- Passes drive torque from a gear motor's shaft to a plastic wheel on a robotic mower: 10 N m peak, both ways.
- Datum: the face that the wheel bears on.
- Shaft: 12 mm, with a 15 mm shoulder 13 mm inboard of the datum, and an M12 end outboard. A 4 x 4 x 16 parallel key stands in it, 1.5 mm proud.
- Wheel: a 4 mm polypropylene web with a 19.2 mm hole and six pegs, 5.8 mm thick and 3 mm long, on a 14 mm radius.
- A nut with a 24 mm washer clamps the wheel from outside. It must stay tight although the web creeps.
- A seal housing 30 mm across ends 14 mm inboard; a cover with a 54 mm hole surrounds the hub.
- Wet grass and fertiliser. 16,000 a year.

The key sets the length. All 16 mm of it should lie in the hub, which therefore runs from the shaft's shoulder to just short of the web's outer face, 16.85 mm. At 10 N m the key's flank sees about 82 MPa (10 N m at 6.75 mm, over 12 x 1.5 mm), too much for a plastic hub. Stainless 303 carries it, resists the wet and turns well.

A 40 mm flange, 9 mm thick, takes the six pegs in 6 mm holes. Each peg carries 119 N. Behind it a 20 mm neck reaches the shoulder and leaves about 2 mm of metal over the keyway.

The pilot that centres the wheel is 19 mm across and 3.85 mm long, 0.15 mm shorter than the web is thick. The washer squeezes the web by that much and then lands on steel, so creep can't loosen the nut. The keyway is broached right through, and lies between two peg holes.

The part in CadQuery (millimetres):

```python
"""Wheel hub. z = 0 is the face that the wheel bears on. A key drives it, and the wheel's nut draws it against the shaft's shoulder."""

import cadquery as cq

WHEEL_X = 220
WHEEL_SEAT = (2, 6)
PEGS, PEG_R, PEG_D = 6, 14, 6  # they carry the torque
FLANGE_X = 197
OUTPUT_SHOULDER = 12
STUB_D = 12
WHEEL_KEY, KEYWAY = (4, 4, 16), (2.5, 1.8)  # DIN 6885 A, and how deep it lies in shaft and hub
HUB_NECK_D, HUB_D, HUB_T, PILOT_D = 20, 40, 9, 19
HUB_X = WHEEL_X + WHEEL_SEAT[0]

HUB_NECK = HUB_X - FLANGE_X - OUTPUT_SHOULDER  # the hub's length behind the wheel's seat
HUB_PILOT = WHEEL_SEAT[1] - WHEEL_SEAT[0] - 0.15  # the washer comes down on it, so the nut stays tight when the plastic creeps
HUB_MOUTH = 0.4

bore, neck, rim, pilot = STUB_D / 2, HUB_NECK_D / 2, HUB_D / 2, PILOT_D / 2
hub = (
    cq.Workplane("XZ")
    .polyline([(bore, HUB_MOUTH - HUB_NECK), (bore + HUB_MOUTH, -HUB_NECK), (neck - 0.5, -HUB_NECK), (neck, 0.5 - HUB_NECK), (neck, -HUB_T), (rim - 0.5, -HUB_T), (rim, 0.5 - HUB_T), (rim, -0.5), (rim - 0.5, 0),
               (pilot, 0), (pilot, HUB_PILOT - 0.5), (pilot - 0.5, HUB_PILOT), (bore, HUB_PILOT)])
    .close()
    .revolve(360, (0, 0, 0), (0, 1, 0))
)
pegs = cq.Workplane("XY").polarArray(PEG_R, 180 / PEGS, 360, PEGS).circle(PEG_D / 2).extrude(-HUB_T)
keyway = (
    cq.Workplane("XY", origin=(0, 0, -HUB_NECK))
    .box(bore + KEYWAY[1], WHEEL_KEY[0], HUB_NECK + HUB_PILOT, centered=(False, True, False))
)

result = hub.cut(pegs).cut(keyway)
```
